The outer end of a sprayer drone's arm is an open hexagonal tube under the motor. One insert has to close it and give the parts there something to hold on to. Datum: where the rotor's axis crosses the arm's axis; x outward, y sideways, z up.
- Tube: corner up, 26 mm outside and 23 inside across flats, ending at x = 18. The motor mount round it ends at x = 20 up to the arm's axis, and flares outward above, to x = 27 under the motor.
- The mount's M3 screws enter from both sides at x = ±13, z = 0. They should hold 4.2 N m of motor torque even if the mount's adhesive fails.
- A vertical stalk of 14 mm comes up from below on the rotor's axis, to z = 5. Its own M3 screws cross from both sides at x = 0.
- A 6 mm hose arrives along the arm's axis and turns down into the stalk.
- Three 4 mm wires leave upward through a 16.5 mm hole at x = −16.
- Spray and rain; 1,200 pieces a year.

Thin tube walls of 1.5 mm give an M3 screw too little thread. A plug of 6061-T6 inside them gives it plenty, and milling handles the crossing features at this number.

The body is a hexagon 22.6 across flats, 0.2 clear of the tube a side, from x = −18 to 18. A 2 mm cap, as wide as the tube, closes the end, flush with the lower half of the mount. Tapped M3 holes at x = ±13 take the mount's screws. If they alone held the torque, each end would see 4.2 / 0.026 = 162 N.

The stalk seats in a 14 mm bore that stops at z = 5, and plain holes let its screws through. An 8 mm slot runs from the bore to the inner end, so the hose can bend down without being threaded through a hole.

Inboard of x = −6 everything above z = 4.2 is cut away. That leaves the whole of the wire hole open.

CAD program (OpenSCAD, mm):

```openscad
// Arm plug. It closes the arm, takes the mount's screws and seats the stalk; the hose bends down through its slot.

$fn = 96;
eps = 0.01;

// the arm's tube, drawn to 0.1 across flats, and the plug's play in it a side
HEX_AF = 26;
HEX_WALL = 1.5;
HEX_R = 3.5;
HEX_PLAY = 0.2;
HEX_IN = HEX_AF - 2 * HEX_WALL;
SPIGOT = [HEX_IN - 2 * HEX_PLAY, HEX_R - HEX_WALL];
LEAD_IN = 0.5;
M3_CLEAR = 3.4;
MOUNT_L = 40;
MOUNT_SCREWS = [-13, 0, 13];
CAP_T = 2;
PLUG_FROM = -18;
PLUG_FLOOR = 4.2;
TUBE_END = MOUNT_L / 2 - CAP_T;
DROP_D = 14;
DROP_TOP = 5;

PLUG_WALL = 24;
PLUG_SLOT = 8;

module hexagon(across, radius) {
    offset(r = radius)
        rotate(30)
            circle(r = (across - 2 * radius) / sqrt(3), $fn = 6);
}

// A hexagonal bar along x, with corners up and down
module hex_bar(from, to, across, radius) {
    translate([from, 0, 0])
        rotate([90, 0, 90])
            linear_extrude(to - from)
                hexagon(across, radius);
}

module spigot() {
    hull() {
        hex_bar(PLUG_FROM + LEAD_IN, TUBE_END + eps, SPIGOT[0], SPIGOT[1]);
        hex_bar(PLUG_FROM, TUBE_END, SPIGOT[0] - 2 * LEAD_IN, SPIGOT[1] - LEAD_IN);
    }
}

module cross_hole(x, d) {
    translate([x, 0, 0])
        rotate([90, 0, 0])
            cylinder(d = d, h = HEX_AF, center = true);
}

difference() {
    union() {
        hex_bar(TUBE_END, TUBE_END + CAP_T, HEX_AF, HEX_R);
        spigot();
    }

    // open top behind the wall
    translate([TUBE_END - PLUG_WALL - 60, -HEX_AF / 2, PLUG_FLOOR])
        cube([60, HEX_AF, HEX_AF]);

    // the hose's drop and slot
    translate([0, 0, DROP_TOP - HEX_AF]) {
        cylinder(d = DROP_D, h = HEX_AF);
        translate([-MOUNT_L, -PLUG_SLOT / 2, 0])
            cube([MOUNT_L, PLUG_SLOT, HEX_AF]);
    }

    cross_hole(MOUNT_SCREWS[1], M3_CLEAR);
    for (k = [0, 2])
        cross_hole(MOUNT_SCREWS[k], 3);  // tapped M3
}
```
